- Pinion on a small servo motor; one robot has two, for forearm roll and tool roll.
- Datum: the motor's flange face, distances along the shaft.
- Motor shaft: 16 mm across, ending at 21 mm, with a 10 mm bore from 3 mm to its end and a 3 mm cross hole at 14 mm.
- Mates: gears of module 1, profile shift -0.3, teeth from 22 to 32 mm. One has 105 teeth at 59.5 mm centre distance, the other 75 teeth at 44.5 mm.
- Worst torque 3 N m, reversing; up to 4,500 rpm; in oil.
- The motor is pushed in axially and then moved sideways into mesh.
- 3,000 a year.

Both centre distances give 14 teeth. With a +0.3 shift they aren't undercut, and the tip is 16.6 mm across. The root is only 12.1 mm, so the pinion can't be bored to fit over a 16 mm shaft. It has a shank instead, which goes into the shaft's bore.

The shank is 9.97 mm across and 16 mm long, set in retaining compound. The 3 mm cross pin at 14 mm carries the torque: 3 / 0.010 = 300 N in each shear plane. The back of the teeth meets the shaft's end at 21 mm, which sets the depth.

The teeth run to 33 mm, 1 mm beyond the mating gear at each side, so small errors in depth cost no contact width. They are cut 0.05 mm thin for the growth in hardening.

16MnCr5 is turned, cross-drilled, hobbed and case-hardened 0.3 mm deep, and the shank is ground last.

The part in build123d (millimetres):

```python
"""Short pinion."""

import functools
import math
from collections import namedtuple
from build123d import *

LEAD = 0.5  # lead-in chamfer
SLIP = 0.03  # a spigot or a sliding seat is so much under its hole
KEY_DEPTH = {3: (1.8, 1.4), 4: (2.5, 1.8), 5: (3, 2.3), 6: (3.5, 2.8), 8: (4, 3.3)}  # DIN 6885: in the shaft, in the hub
PINION_THIN = 0.05
Spur = namedtuple("Spur", "module teeth shift thin phase", defaults=(0, PINION_THIN, 0))
MOTOR_PINION = Spur(1, 14, 0.3)
SIDES = {"+X": (1, 0, 0), "-X": (-1, 0, 0), "+Y": (0, 1, 0), "-Y": (0, -1, 0), "+Z": (0, 0, 1), "-Z": (0, 0, -1)}


def toward(side):
    """A side has a name, or is an angle from +X toward +Z."""
    return Vector(SIDES[side]) if side in SIDES else Vector(1, 0, 0).rotate(Axis.Y, -side)


def along(side, point=(0, 0, 0), turn=0):
    """A frame at the point with its z toward that side; its x is +X on the Y and Z sides and +Y on the others, then turned."""
    return Plane(origin=point, x_dir=SIDES["+X" if side in ("+Y", "-Y", "+Z", "-Z") else "+Y"], z_dir=toward(side)).location * Rot(0, 0, turn)


def polar(radius, degrees, centre=(0, 0)):
    return centre[0] + radius * math.cos(math.radians(degrees)), centre[1] + radius * math.sin(math.radians(degrees))


def half_section(corners):
    """The section (radius, height) that is revolved about z; a third number rounds that corner."""
    with BuildSketch(Plane.XZ) as section:
        Polygon(*[corner[:2] for corner in corners], align=None)
        for radius, height, blend in (corner for corner in corners if len(corner) > 2):
            fillet(section.vertices().sort_by_distance((radius, height, 0))[0], blend)
    return section.sketch


def stepped(start, outside, inside=(), lead=LEAD):
    """The section of a turned piece: (diameter, where it ends) outside and inside, with a chamfer on every free edge."""
    runs = []
    for steps in (outside, inside or [(0, outside[-1][1])]):
        ends = [start] + [end for _, end in steps]
        runs.append([(d / 2, z) for k, (d, _) in enumerate(steps) for z in ends[k:k + 2]])
    corners, section = runs[0] + runs[1][::-1], []
    for before, (r, z), after in zip(corners[-1:] + corners, corners, corners[1:] + corners[:1]):
        sides = math.dist(before, (r, z)), math.dist(after, (r, z))
        if r and min(sides) > 1.9 * lead and (r - before[0]) * (after[1] - z) > (z - before[1]) * (after[0] - r):
            section += [(r + (end[0] - r) * lead / side, z + (end[1] - z) * lead / side) for end, side in zip((before, after), sides)]
        else:
            section.append((r, z))
    return section


Facing = namedtuple("Facing", "side points width height top")
Pocket = namedtuple("Pocket", "side points width height radius top turn", defaults=(0,))
Seat = namedtuple("Seat", "side points d top fit island", defaults=(False, 0))
Trough = namedtuple("Trough", "side points circle width start sweep top")  # a round-ended slot along an arc about each point


def hole_section(holes):
    tip = lambda d, depth: [(0, -depth - d / 2 * math.tan(math.radians(20))), (d / 2, -depth)]
    if holes.thread:
        return tip(holes.d, holes.depth) + [(holes.d / 2, -holes.thread_depth), (holes.thread / 2, -holes.thread_depth), (holes.thread / 2, holes.top), (0, holes.top)]
    if holes.reamed:
        r = holes.d / 2
        return tip(holes.d - 0.3, holes.depth + 1) + [(r - 0.15, -holes.depth), (r, -holes.depth), (r, -LEAD), (r + LEAD, 0), (0, 0)]
    return tip(holes.d, holes.depth) + [(holes.d / 2, holes.top), (0, holes.top)]


def cutter(feature):
    """The metal that one feature takes away, about its own origin."""
    with BuildPart() as room:
        if isinstance(feature, Facing):
            Box(feature.width, feature.height, feature.top, align=(Align.CENTER, Align.CENTER, Align.MIN))
        elif isinstance(feature, Pocket):
            with BuildSketch():
                RectangleRounded(feature.width, feature.height, feature.radius, rotation=feature.turn)
            extrude(amount=feature.top)
        elif isinstance(feature, Trough):
            with BuildSketch():
                with BuildLine(mode=Mode.PRIVATE):
                    middle = CenterArc((0, 0), feature.circle / 2, feature.start, feature.sweep)
                SlotArc(middle, feature.width)
            extrude(amount=feature.top, dir=(0, 0, 1))
        elif isinstance(feature, Seat):
            r, inner, top = feature.d / 2, feature.island / 2, feature.top
            mouth = [(r, top - LEAD), (r + LEAD, top)] if feature.fit else [(r, top)]
            revolve(half_section([(inner, 0), (r, 0), *mouth, (inner, top)]), Axis.Z)
        else:
            revolve(half_section(hole_section(feature)), Axis.Z)
    return room.part


def machine(features):
    """Cuts the features, in their order, from the piece that is being built."""
    for feature in features.values():
        room = cutter(feature)
        add([along(feature.side, point) * room for point in feature.points], mode=Mode.SUBTRACT, clean=False)


def half_tooth(module, teeth, shift, thin, radius):
    """Half the angle that an involute tooth of 20 degrees fills at a radius."""
    angle = math.radians(20)
    involute = lambda a: math.tan(a) - a
    base = module * teeth / 2 * math.cos(angle)
    return (math.pi / 2 + 2 * shift * math.tan(angle) - thin / module) / teeth + involute(angle) - involute(math.acos(min(1, base / radius)))


def tip_d(gear):
    return gear.module * (gear.teeth + 2 + 2 * gear.shift)


@functools.cache
def tooth_gaps(gear):
    """The face between the teeth and a circle just outside them."""
    tip = tip_d(gear) / 2
    root = tip - 2.25 * gear.module
    radii = [root + (tip + 0.05 - root) * k / 8 for k in range(9)]
    flank = [(r, math.degrees(half_tooth(*gear[:4], r))) for r in radii]
    step = 360 / gear.teeth
    edges = []
    for k in range(gear.teeth):
        middle = (k + gear.phase) * step
        rising, falling = [polar(r, middle - a) for r, a in flank], [polar(r, middle + a) for r, a in flank[::-1]]
        edges += [Edge.make_spline([Vector(p) for p in rising]), Edge.make_line(rising[-1], falling[0]), Edge.make_spline([Vector(p) for p in falling]),
                  Edge.make_three_point_arc(falling[-1], polar(root, middle + step / 2), polar(root, middle + step - flank[0][1]))]
    return Face(Wire.make_circle(tip + 1), [Wire(edges)])


def cut_teeth(gear, z0, z1):
    extrude(Plane.XY.offset(z0) * tooth_gaps(gear), z1 - z0, dir=(0, 0, 1), mode=Mode.SUBTRACT, clean=False)


def cut_keyway(bore, key):
    """The broached keyway of a hub, toward +x."""
    Box(bore / 2 + KEY_DEPTH[key][1], key, 200, align=(Align.MIN, Align.CENTER, Align.CENTER), mode=Mode.SUBTRACT)


Blank = namedtuple("Blank", "gear teeth_from teeth_to section bore key", defaults=(0, 0))
PINION_SHANK, PINION_PIN_Z = 10 - SLIP, 14  # set in retaining compound; the cross pin carries the torque
SHORT_PINION_BLANK = Blank(MOTOR_PINION, 21, 33, stepped(5, [(PINION_SHANK, 21), (tip_d(MOTOR_PINION), 33)]))
CROSS_PIN = 3


def cut_pin_hole(z, d=CROSS_PIN):
    with Locations((0, 0, z)):
        Cylinder(d / 2, 60, rotation=(0, 90, 0), mode=Mode.SUBTRACT)


blank = SHORT_PINION_BLANK
cuts = None
pin_at = PINION_PIN_Z

with BuildPart() as gear:
    revolve(half_section(blank.section), Axis.Z)
    if blank.key:
        cut_keyway(blank.bore, blank.key)
    if pin_at:
        cut_pin_hole(pin_at)
    machine(cuts or {})
    cut_teeth(*blank[:3])

result = gear.part
```
